Wanted: the last gear of a robot's wrist joint, which also carries one side of the tilting housing. Datum: the outer face of the wrist's cheek on the joint's axis, outward positive.

Drive: a pinion of module 3, 14 teeth, 20°, shift +0.4, at 127.5 between axes, teeth from 0 to 40. From 40 outward its shaft carries a wheel of 197 diameter, which passes across this gear's face. The joint needs a ratio of about 5 and 1,500 N m at peak; the motor can force 1,900.

In the cheek: a taper roller bearing with a 101.6 bore, its inner ring from −13 to 2, pushed on from the inner end, and a lip seal for a 100 shaft from −14 to −20.

Inside: the tilting housing has a 96 mm seat, 5 deep, with its floor at −29. There is solid metal behind it, 23 thick. Oil fills the gear side and mustn't reach the housing. 300 a year.

I make gear and journal in one piece. A separate hub would add a joint, and with it run-out, between teeth and bearing.

With 71 teeth the ratio is 5.07; a shift of −0.4 matches the pinion's. The toothed rim runs from 2 to 38, so its inner face backs the bearing's ring and its outer face clears the wheel by 2. Inward of it the hub steps down: 101.64 for a tight ring, 99.9 for the seal, 95.96 for the housing's seat. Each part slides over the smaller steps.

Eight M12 screws on a radius of 38 pass 8 × 55 kN × 0.15 × 0.038 = 2,500 N m by friction, above the 1,900 that the motor can force. Two 12 mm dowels stand between them. The heads lie in a recess, and its 100 mm mouth takes a pressed sealing cap that keeps the oil out of the screw holes.

The steel is 16MnCr5, hobbed and case-hardened. The hub is ground while the gear is held on its pitch line.

The model, in FreeCAD:

```python
"""Bend gear."""

import math

import FreeCAD as App
import Part
from FreeCAD import Vector

PLAY = 0.04
TIGHT = 0.02  # interference of a large bearing's outer ring; an inner ring has twice as much
CLEAR = {12: 13.5}
GEAR_DOWEL = 12


def polar(r, angle, z=0):
    return Vector(r * math.cos(math.radians(angle)), r * math.sin(math.radians(angle)), z)


def ring(r, count, start):
    """Evenly spaced points."""
    return [polar(r, start + 360 * k / count) for k in range(count)]


BEND_BEARING_BORE = 101.6  # taper roller bearing LL420549/10, 101.6 x 134.9 x 15.9
MODULE, TEETH, SHIFT = 3, 71, -0.4
GEAR_START, GEAR_END = 2, 38
THINNING = 0.05
TIP = MODULE * (TEETH + 2 + 2 * SHIFT)


def dowelled(places):
    """The screws and the two opposite dowels of a ring of holes."""
    half = len(places) // 2
    return places[1:half] + places[half + 1:], [places[0], places[half]]


CHEEK_OUT = 104
TILT_SIDE = 80
HUB_SCREW_R = 38
BEND_GEAR_SCREWS, BEND_GEAR_DOWELS = dowelled(ring(HUB_SCREW_R, 10, start=90))  # M12: 2500 N m by friction, 1.7 times the peak and 1.3 times the motor's utmost


def spun(profile):
    """A profile of (radius, height), revolved about z."""
    points = [Vector(r, 0, z) for r, z in profile]
    face = Part.Face(Part.makePolygon(points + points[:1]))
    return face.revolve(Vector(0, 0, 0), Vector(0, 0, 1), 360)


def toothed(level):
    """An involute gear's outline, 20 degrees, with a tooth on +x."""
    pressure, pitch_r = math.radians(20), MODULE * TEETH / 2
    base_r, root_r, tip_r = pitch_r * math.cos(pressure), TIP / 2 - 2.25 * MODULE, TIP / 2
    involute = lambda a: math.tan(a) - a
    half = (MODULE * (math.pi / 2 + 2 * SHIFT * math.tan(pressure)) - THINNING) / (2 * pitch_r) + involute(pressure)
    flank = [(r, math.degrees(half - involute(math.acos(base_r / r)))) for r in (root_r, 0.55 * root_r + 0.45 * tip_r, tip_r)]
    teeth = []
    for k in range(TEETH):
        middle = 360 * k / TEETH
        rising = [polar(r, middle - a, level) for r, a in flank]
        falling = [polar(r, middle + a, level) for r, a in reversed(flank)]
        teeth.append((rising, polar(tip_r, middle, level), falling))
    edges = []
    for (rising, top, falling), following in zip(teeth, teeth[1:] + teeth[:1]):
        edges += [
            Part.Arc(*rising).toShape(),
            Part.Arc(rising[-1], top, falling[0]).toShape(),
            Part.Arc(*falling).toShape(),
            Part.LineSegment(falling[-1], following[0][0]).toShape(),
        ]
    return Part.Face(Part.Wire(edges))


HUB_END, HUB_SEAT, BEND_JOURNAL = TILT_SIDE - 5 - CHEEK_OUT, 96, BEND_BEARING_BORE + 2 * TIGHT
HUB_STEPS = [(HUB_SEAT - PLAY, HUB_END + 7), (99.9, -13.5), (BEND_JOURNAL, GEAR_START)]
END_CAP, BEND_SCREW_SEAT = (100, 10), 14  # a cap shuts the recess, which keeps the oil from the screws, the dowels and the hub's joint

# the turned hub, with a lead-in on each outer corner
lead = 0.3
contour, begin = [(0, HUB_END)], HUB_END
for d, end in HUB_STEPS:
    contour += [(d / 2 - lead, begin), (d / 2, begin + lead), (d / 2, end)]
    begin = end
contour.append((0, GEAR_START))
hub = spun(contour)

wheel = toothed(GEAR_START).extrude(Vector(0, 0, GEAR_END - GEAR_START))
gear = wheel.fuse(hub)

# cap seat and recess
cap_r, cap_depth = END_CAP[0] / 2, END_CAP[1]
recess_r = cap_r - 2
gear = gear.cut(spun([
    (0, BEND_SCREW_SEAT),
    (recess_r, BEND_SCREW_SEAT),
    (recess_r, GEAR_END - cap_depth),
    (cap_r, GEAR_END - cap_depth),
    (cap_r, GEAR_END - 1),
    (cap_r + 1.2, GEAR_END + 0.2),
    (0, GEAR_END + 0.2),
]))

# screw holes and dowel holes
holes = []
for places, d in ((BEND_GEAR_SCREWS, CLEAR[12]), (BEND_GEAR_DOWELS, GEAR_DOWEL + 0.02)):
    for at in places:
        holes.append(Part.makeCylinder(d / 2, BEND_SCREW_SEAT - HUB_END + 2, at + Vector(0, 0, HUB_END - 1)))
gear = gear.cut(holes)

result = gear
Part.show(result)
```
